- Connects a small motor's rear solder tag to a circuit board in a hand-built robot kit, and keeps its shape without support.
- Datum: centre of its hole, at the board's top face. The hole is 1.0 mm across, the board 1.6 mm thick, with copper on the underside only.
- The tag's eye is centred 3.55 mm to one side and 6.84 mm up. A bead of solder, 1.9 mm across, fills it.
- Current: 0.1 A running, 0.3 A with the motor stalled.
- The motor is soldered to the board separately, so the link need not hold it; it must stand knocks from handling.
- Quantity: 40,000 a year.

A bare wire that stands by itself is enough for this short gap. I use tinned copper, 0.6 mm thick: it takes solder at once, enters the 1.0 mm hole easily, and carries 0.3 A at about 1 A/mm².

The foot goes straight down through the board and 1.2 mm beyond, which leaves an end to solder on the copper side. The single bend is set 1 mm above the board with a centre-line radius of 1.2 mm, so it begins clear of the hole. From there the wire runs straight at the tag, 31° off upright, and ends 1.2 mm past the eye's centre. That brings it right through the 1.9 mm bead. One bend in one plane needs only a simple stop and former.

The model, in build123d:

```python
"""Rear link."""

from math import cos, hypot, radians, sin
from build123d import *

BOARD_T = 1.6
WINDOW_Y = 12.6
CLIPPED = BOARD_T + 1.2  # leads are clipped this far below the deck
MOTOR_X, MOTOR_TILT = 74.4, 45
MOTOR_SUNK = 8.6  # from the end cap's face to the middle of the window
TAG_X = 6.6
TAG_Z = -2.2
LINK_D, LINK_R, LINK_KNEE, LINK_PAST = 0.6, 1.2, 1, 1.2
REAR_LINK, LEFT_LINK, RIGHT_LINK = (66.4, 1.7), (80.3, 0), (85, 0)  # their holes


def motor_place(side):
    """The motor leans on the window's inner top edge and outer bottom edge, which set its tilt."""
    shaft = Vector(0, side * sin(radians(MOTOR_TILT)), -cos(radians(MOTOR_TILT)))
    window = Vector(MOTOR_X, side * WINDOW_Y, -BOARD_T / 2)
    return Plane(window - shaft * MOTOR_SUNK, x_dir=(-side, 0, 0), z_dir=shaft).location


def tag_eye(side, ahead):
    """The eye of a motor's front (ahead = 1) or rear (-1) solder tag."""
    return (motor_place(side) * Pos(-side * ahead * TAG_X, 0, TAG_Z)).position


LINKS = {  # hole in the board, eye of the tag
    "left rear": (Vector(REAR_LINK), tag_eye(1, -1)),
    "right rear": (Vector(REAR_LINK[0], -REAR_LINK[1]), tag_eye(-1, -1)),
    "left": (Vector(LEFT_LINK), tag_eye(1, 1)),
    "right": (Vector(RIGHT_LINK), tag_eye(-1, 1)),
}


def link_corners(name):
    """Up out of its hole, then straight through the tag's eye."""
    hole, eye = LINKS[name]
    knee, top = Vector(0, 0, LINK_KNEE), Vector(hypot(eye.X - hole.X, eye.Y - hole.Y), 0, eye.Z)
    return [Vector(0, 0, -CLIPPED), knee, top + (top - knee).normalized() * LINK_PAST]


corners = link_corners("left rear")
d = LINK_D
bend = LINK_R

with BuildPart() as wire:
    with BuildLine() as path:
        FilletPolyline(*corners, radius=bend)
    with BuildSketch(Plane(corners[0], z_dir=Vector(corners[1]) - Vector(corners[0]))):
        Circle(d / 2)
    sweep(path=path.line)

result = wire.part
```
